Two ball bearings carry the input shaft of a robot's elbow reducer. A screw in the shaft's end clamps their inner rings together, and this part stands between the rings.
- Bearings: 12 × 24 × 6; inner rings 15.8 across at their faces
- Their outer rings sit against both sides of a fixed shoulder, 6 mm wide with a 21 mm bore
- Shaft: ground to 12.008
- Clamping force about 5 kN
- Speed up to 6,900 rpm
- The spacer is slid in before the second bearing and the shaft
- Lightly greased, enclosed
- 400 a year

Without a spacer the end screw would pull the inner rings toward each other and load the balls sideways. The spacer is therefore exactly as long as the shoulder between the outer rings, 6 mm. That length, with square end faces, is the one size to hold closely.

The outside is 15.5, just inside the 15.8 of the inner rings, so it never touches a part that stands still. The bore is 12.1, which slides over the ground shaft without marking it.

With 0.2 mm chamfers, each end face keeps π/4 × (15.1² − 12.5²) = 56 mm². Five kilonewtons on that is 89 MPa. Aluminium would bear it too, but would shorten about three times as much under the clamp, so I turn it from 42CrMo4.

The part in CadQuery (millimetres):

```python
"""J3 bearing spacer."""

import cadquery as cq

# leads the end screw's force from inner ring to inner ring
start, end = -8, -2
outside = 15.5
inside = 12.1
lead = 0.2

result = (
    cq.Workplane("XY", origin=(0, 0, start))
    .circle(outside / 2)
    .circle(inside / 2)
    .extrude(end - start)
    .edges("%CIRCLE")
    .chamfer(lead)
)
```
